Two fire hoses join in a flat steel chamber before one pipe leads on to a water monitor. Design the wall round that chamber.

1. It joins two stainless plates for good, both 152.4 x 304.8 mm with rounded corners. The front one is 19 mm thick and the back one 12.7.
2. The front plate has two 84 mm bores, 152 mm apart along its length. The back plate has one 82 mm bore in its middle.
3. Up to 2,400 L/min enters by each hose and turns toward the middle. Keep it below 6 m/s in the chamber.
4. Pressure up to 16 bar.
5. Dirty water, left standing at times.
6. Three chambers a robot: 120 walls a year.

Rectangular 304 tube of 152.4 x 304.8 matches the plates, so the wall is one length, sawn off and bevelled at both ends. Four strips or a folded band would add corner welds under pressure.

Flow sets the depth. Each hose brings 0.04 m³/s, which passes a section 139.7 wide inside. At 60 mm deep that is 8,380 mm², or 4.8 m/s.

The short depth also keeps the flat sides strong. They span only 60 mm from plate to plate, not the tube's full 305. With both edges held rigid, a strip 1 mm wide would see 1.6 x 60² / 12 = 480 N mm. But the plates span 139.7 mm, and turn the wall's edges as they bulge. Held rigid, they would see 1.6 x 139.7² / 12 = 2,600 N mm. Wall and plates share out the difference by their stiffness, which leaves about 1,140 N mm in the wall at the thinner back plate. A 6.35 wall has a section modulus of 6.7 mm³ for that strip, so bending gives 170 MPa. The plates' pull adds 1.6 x 139.7 / 2 / 6.35 = 18 MPa. The sum of 188 MPa is about nine tenths of 304's yield of 205: the wall holds 16 bar, with little to spare. The inside corners are round, with a 6.35 radius.

The welds must go through the full 6.35 wall, for its inside face is pulled at both edges. Square ends, flush with the plates, would leave no groove for that. A seam only 3 mm deep has a modulus of 1.5 mm³ and would see 760 MPa. So both ends have a 45 degree bevel round the outside, 5 mm deep, which leaves 1.35 mm to melt through.

CAD program (OpenSCAD, mm):

```openscad
// Collector wall.

$fn = 96;
eps = 0.01;

T_HULL = 6.35;

COLLECTOR = [152.4, 304.8];
COLLECTOR_DEEP = 60;
WELD_BEVEL = 5;  // round the outside of both ends; the weld melts through the rest of the wall

module rounded_rect(size, r) {
    offset(r = r)
        square([size.x - 2 * r, size.y - 2 * r], center = true);
}

// A rounded block with its top and bottom edges chamfered.
module bevelled_block(size, h, r, bevel) {
    hull()
        for (x = [-1, 1], y = [-1, 1])
            translate([x * (size.x / 2 - r), y * (size.y / 2 - r), 0]) {
                cylinder(h = h, r = r - bevel);
                translate([0, 0, bevel])
                    cylinder(h = h - 2 * bevel, r = r);
            }
}

module collector_wall() {
    difference() {
        bevelled_block(COLLECTOR, COLLECTOR_DEEP, 2 * T_HULL, WELD_BEVEL);
        translate([0, 0, -eps])
            linear_extrude(COLLECTOR_DEEP + 2 * eps)
                rounded_rect([for (v = COLLECTOR) v - 2 * T_HULL], T_HULL);
    }
}

collector_wall();
```
